This is the bottom plate of a hoe's swing arm. The arm is two parallel plates with a pivot barrel between them at each end, and a hydraulic cylinder pushes on a pin in between.

Take the first pivot's axis as datum. The second pivot is 280 mm away. At both, a turned boss is welded in from below, with a 53 mm spigot and a 60 mm shoulder. The barrels above are 88 mm across. The cylinder's 20 mm pin crosses the centreline at 165 mm and must line up with its hole in the top plate after welding. Round this hole a 36 mm boss, 24 mm long, is welded on top of the plate. A 40 x 25 mm bar stands upright on the plate, centred at 211 mm.

When the blade hits a stone, this plate takes 5 kN sideways at the second pivot, 19 kN along its length and 8.5 kN at the pin. It works in soil and rain. Quantity: 150 a year.

The weakest section is at the pin's hole, so that sets waist and thickness. I make the plate 10 mm thick and 70 mm wide there. The side force bends it with 5 kN x 115 mm = 575 Nm, which is 72 MPa on the section less its hole. The lengthwise 19 kN add 38 MPa on 500 mm2. About 110 MPa leaves S355 a good reserve for the welds.

Both ends are 88 mm rounds, as wide as the barrels. They leave 17 mm of plate round each spigot hole and room for a bead outside the 60 mm shoulder. Radii of 40 mm blend them into the waist without a sharp corner.

It is laser-cut flat. The spigot holes are 53.3 mm, so the bosses drop in and can be lined up before welding. The pin's hole is reamed to 20 mm only when the arm is welded, in one line with its boss and the top plate. The small lead-in on its upper edge is countersunk before the boss is welded on, because the boss then covers it.

CAD program (CadQuery, mm):

```python
"""Lower arm plate."""

import math
import cadquery as cq

EDGE = 0.5  # lead-in of the reamed hole
SPIGOT_PLAY = 0.3  # play of a spigot in a cut hole
ARM_L = 280
CRANK = 165  # from the arm's pivot to the rod's pin
BARREL_D = 88
ARM_T = 10
ARM_WAIST = 70
ARM_BLEND = 40
BOSS_SPIGOT = 53
PIN = 20

plate = (
    cq.Workplane("XY")
    .center(ARM_L / 2, 0)
    .rect(ARM_L, ARM_WAIST)
    .extrude(ARM_T)
    .pushPoints([(-ARM_L / 2, 0), (ARM_L / 2, 0)])
    .circle(BARREL_D / 2)
    .extrude(ARM_T)
    .edges("|Z")
    .filter(lambda e: math.isclose(abs(e.Center().y), ARM_WAIST / 2, abs_tol=1e-3))
    .fillet(ARM_BLEND)
)

plate = (
    plate.faces(">Z")
    .workplane(origin=(0, 0, ARM_T))
    .pushPoints([(0, 0), (ARM_L, 0)])
    .hole(BOSS_SPIGOT + SPIGOT_PLAY)
    .faces(">Z")
    .workplane(origin=(CRANK, 0, ARM_T))
    .cskHole(PIN, PIN + 2 * EDGE, 90)
)

result = plate
```
